Design the shaft that guides the rotor of a small propeller motor. Heights are from the motor's mounting face, z = 0, which has a recess 9 mm across and 3 mm deep under the shaft.

The shaft runs in two ball bearings with bores of 3.992 to 4.000 mm, at z = 2.2 to 6.2 and 13 to 17. It must go through both without force, since pressing would load their balls. Above them it is gripped by the rotor's aluminium cap, whose bore is 3.96 H7 from z = 17.5 to 25.1, then 3.8 mm to a flat floor at z = 25.6.

The propeller pulls up with 8 N at up to 7,800 rpm. Under the lower bearing lies a 0.5 mm shim, and a standard 4 x 0.4 mm circlip (groove 3.8 x 0.5) must hold it there. Drive torque doesn't pass through the shaft. The rotor comes off for service. Yearly need: 40,000.

One diameter has to slide in the bearings and grip in the cap. At 3.99 h6, 3.982 to 3.990 mm, there is 0.002 to 0.018 mm of play in the bearings and 0.010 to 0.030 mm of interference in the cap. A plain cylinder can be ground centreless to that tolerance. I use 420 stainless: turn the ends and groove, harden, then grind.

The shaft runs from z = 0.3, just clear of the mounting face, to the cap's floor at 25.6. The floor is the stop when the shaft is pressed home. The last 1 mm tapers by 0.3 mm a side to start the press, which leaves 6.8 mm of full grip beyond the bore's own chamfer.

The groove's upper edge is at z = 1.65, 0.05 mm below the shim. Its shoulder has π/4 x (3.99² - 3.8²) = 1.16 mm², so 8 N gives 7 MPa. The lower end has a 0.3 mm chamfer, which leads it through the bearings.

The part in CadQuery (millimetres):

```python
"""Motor shaft."""

import cadquery as cq

BEARING_BORE = 4
BEARING_Z = (2.2, 13)
SHIM_T = 0.5
GROOVE_D = 3.8
GROOVE_W = 0.5
GROOVE_TOP = BEARING_Z[0] - SHIM_T - 0.05
SHAFT_D = BEARING_BORE - 0.01  # a sliding fit in both bearings (bore 0 / -0.008, ISO 492), so that fitting the bell doesn't load their balls
SHAFT_Z, SHAFT_NOSE = (0.3, 25.6), 1  # the tapered nose is pressed home on the flat floor of the cap's bore
LEAD_IN = 0.3

r, (low, high) = SHAFT_D / 2, SHAFT_Z
shaft = (
    cq.Workplane("XZ")
    .polyline([(0, low), (r - LEAD_IN, low), (r, low + LEAD_IN), (r, high - SHAFT_NOSE), (r - LEAD_IN, high), (0, high)])
    .close()
    .revolve(360, (0, 0), (0, 1))
)
groove = (
    cq.Workplane("XY")
    .workplane(offset=GROOVE_TOP)
    .circle(BEARING_BORE)
    .circle(GROOVE_D / 2)
    .extrude(-GROOVE_W)
)

result = shaft.cut(groove)
```
